- Top ring of a pipette's tip ejector. Two legs in the handle push it down 4 mm, and it pushes the ejector's spine.
- Datum: the spine's top face, a ring 25.5 mm across outside. The handle's foot is 4.5 mm above.
- Legs: 6 mm wide, 8.4 to 9.7 mm off the axis, 30 N each. The head turns under the handle, so they may press at any angle.
- The spine's mouth is 21.2 mm across. At two opposite sides it widens below −4.7 mm, to 11.3 mm off the axis, between ribs 4.4 mm apart. A quarter turn away, a notch in its rim is 6.2 mm wide and 4.15 mm deep.
- A steel nut, 15 mm across, stands in the middle and stays still.
- A return spring, 15.4 mm inside and 17.4 mm outside, pushes up with 2.3 N; its upper end is at 2.7 mm.
- Comes off for service. Wiped with ethanol, steamed at 121 °C.
- 10,000 a year.

The legs may land anywhere, so the top is a flat ring with nothing standing on it. It is 1.8 mm thick and bears on the spine through an outer wall of the same thickness. Each leg presses about 1.9 mm inside that wall. Counting only the leg's own 6 mm of width, the stress is 30 × 1.9 / (6 × 1.8² / 6) = 18 MPa, which PP can take.

The hole is 15.4 mm across, 0.2 mm clear of the nut all round. The spring seats under the ring.

Two snap hooks, 4.4 mm wide, hold the collar to the spine. Their barbs catch 0.5 mm under the mouth's edge. The hooks are free over 4.75 mm and about 1.05 mm thick, so snapping in strains them by 1.5 × 1.05 × 0.5 / 4.75² = 3.5%. PP stands that repeatedly, and it also bears steam and ethanol.

The mouth has an undercut on two sides only. A tab 6 mm wide fits the notch and keeps the hooks there.

The collar is injection moulded; two slides form the barbs.

CAD program (CadQuery, mm):

```python
"""Ejector collar."""

import cadquery as cq

HOOK_W = 4.4
LEDGE_Z = 105.3
LEDGE_R = 10.6
COLLAR_Z, COLLAR_H, COLLAR_D, COLLAR_WALL, TAB_W, TAB_H = 110, 4.5, 25.5, 1.8, 6, 4
UNION_OUTSIDE = 15


def turned(*points):
    """Revolves an outline of (radius, height) about z."""
    return cq.Workplane("XZ").polyline(points).close().revolve(360, (0, 0, 0), (0, 1, 0))


r, under, ledge = COLLAR_D / 2, COLLAR_H - COLLAR_WALL, LEDGE_Z - COLLAR_Z - 0.05

# two snap hooks
hooks = turned(
    (LEDGE_R - 1.1, under), (r - 1, under), (r - 1, 0), (LEDGE_R, 0), (LEDGE_R - 0.05, ledge), (LEDGE_R + 0.5, ledge), (LEDGE_R + 0.5, ledge - 0.4),
    (LEDGE_R - 0.2, ledge - 1.8), (LEDGE_R - 1, ledge - 1.8),
).intersect(
    cq.Workplane("XZ")
    .polyline([(-HOOK_W / 2, under), (HOOK_W / 2, under), (HOOK_W / 2 - 0.2, -10), (0.2 - HOOK_W / 2, -10)])
    .close()
    .extrude(30, both=True)
)

# the tab keys it to the spine
tab = turned(
    (r - COLLAR_WALL, 0.3), (r, 0.3), (r - 0.05, -TAB_H), (r - COLLAR_WALL + 0.1, -TAB_H)
).intersect(
    cq.Workplane("YZ")
    .workplane(offset=-r)
    .polyline([(-TAB_W / 2, 1), (TAB_W / 2, 1), (TAB_W / 2 - 0.1, -5), (0.1 - TAB_W / 2, -5)])
    .close()
    .extrude(r / 2, both=True)
)

collar = (
    turned(
        (r - COLLAR_WALL, 0), (r - 0.3, 0), (r, 0.3), (r - 0.1, COLLAR_H), (UNION_OUTSIDE / 2 + 0.2, COLLAR_H), (UNION_OUTSIDE / 2 + 0.2, under), (r - COLLAR_WALL - 0.1, under)
    )
    .faces(">Z")
    .edges(cq.selectors.RadiusNthSelector(-1))
    .fillet(1.2)
)

result = collar.union(hooks).union(tab)
```
